- The body of a removable battery for a prosthetic arm. The wearer takes it out with one hand.
- Contents: two pouch cells, 51.5 × 34 × 8 mm each, stacked flat.
- Datum: the wrist-end face and the underside.
- A two-pole contact, 6 × 14 mm, sits flush in the underside, 62 mm from the wrist end.
- The elbow end is closed by a bonded cap that takes the last 10 mm of the pack.
- The pack lies in a tub 83.6 mm long, 42.6 mm wide and, at the middle of its crowned rim, 21.8 mm deep. With 0.3 mm of play under the pack, its crest stands 2.5 mm above that rim. Under the tub's wrist-end wall is a slot 16.6 mm wide, which reaches 2.1 mm past the pack's wrist-end face and lies 1.0 to 4.1 mm above the underside; the pack must hook in there and tilt out by 8°. From 4 mm above the underside, the wall leans back by 8° to make room for this.
- It must go in one way only, and keep out sweat and light rain.
- Quantity: 200 a year.

Two stacked cells need 16 mm of height and 34 mm of width. A case 42 mm wide and 24 mm high at its crest, with 1.5 mm walls, gives 39 mm by 21 mm inside. The top is crowned by 4 mm so the pack follows a round forearm. The length is 73 mm, which puts the contact behind the cells and not under them.

I print it in PA12 and paint it. A mould would serve only 200 shots a year, and it would need a long core and a side action for the contact's window.

The pack hooks in by a toe at the wrist end, 16 mm wide, 2.5 mm thick and 1.8 mm long, with a sloped underside. It leaves 0.3 mm at its tip and on each side in the tub's slot, and lets the pack tilt about it. With a toe at one end only, the pack can't be put in backwards. The elbow end is fully open: cells slide in from there, and the bonded cap is the only long joint to seal. The contact's window is 6.4 × 14.4 mm, which leaves 0.2 mm on each side of the contact. A window of the contact's own size would leave nothing for glue or for the print's error of some 0.2 mm.

The part in build123d (millimetres):

```python
"""Battery case."""

from build123d import *

BATTERY_L = 73
BATTERY_W = 42
BATTERY_H = 24
BATTERY_CROWN = 4
BATTERY_WALL = 1.5
TOE = (1.8, 16, 2.5)
CONTACT, CONTACT_X = (6, 14, 4), 62
CONTACT_GAP = 0.2  # on each side, for glue and the print's error


def outline(*corners):
    """A face through corners, in either sense."""
    face = Face(Wire.make_polygon(corners))
    return face if face.normal_at().Z > 0 else -face


UP = (Align.CENTER, Align.CENTER, Align.MIN)


def pack_section(grow=0.0, depth=BATTERY_H):
    """Across the pack: a crowned top, whose crest is the origin."""
    half, crown = BATTERY_W / 2 + grow, (BATTERY_W**2 / 4 + BATTERY_CROWN**2) / (2 * BATTERY_CROWN)
    with BuildSketch() as shape:
        with Locations((0, -crown)):
            Circle(crown + grow)
        with Locations((0, -depth - grow)):
            Rectangle(2 * half, 50, align=(Align.CENTER, Align.MIN), mode=Mode.INTERSECT)
        fillet(shape.vertices(), max(2 + grow, 0.5))
    return Plane.YZ * shape.sketch.face()


TOE_TOP = TOE[2] + BATTERY_WALL - BATTERY_H

with BuildPart() as case:
    extrude(pack_section(), amount=BATTERY_L, dir=(1, 0, 0))
    fillet(case.faces().sort_by(Axis.X)[0].edges(), 1.2)
    extrude(Pos(BATTERY_WALL, 0, 0) * pack_section(-BATTERY_WALL), amount=BATTERY_L, dir=(1, 0, 0), mode=Mode.SUBTRACT)
    with BuildSketch(Plane.XZ):
        add(outline((1, TOE_TOP), (-TOE[0], TOE_TOP), (-TOE[0], TOE_TOP - TOE[2] + 1), (0, TOE_TOP - TOE[2]), (1, TOE_TOP - TOE[2])))
    extrude(amount=TOE[1] / 2, both=True)
    with Locations((CONTACT_X, 0, -BATTERY_H)):
        Box(CONTACT[0] + 2 * CONTACT_GAP, CONTACT[1] + 2 * CONTACT_GAP, CONTACT[2], align=UP, mode=Mode.SUBTRACT)

result = case.part
```
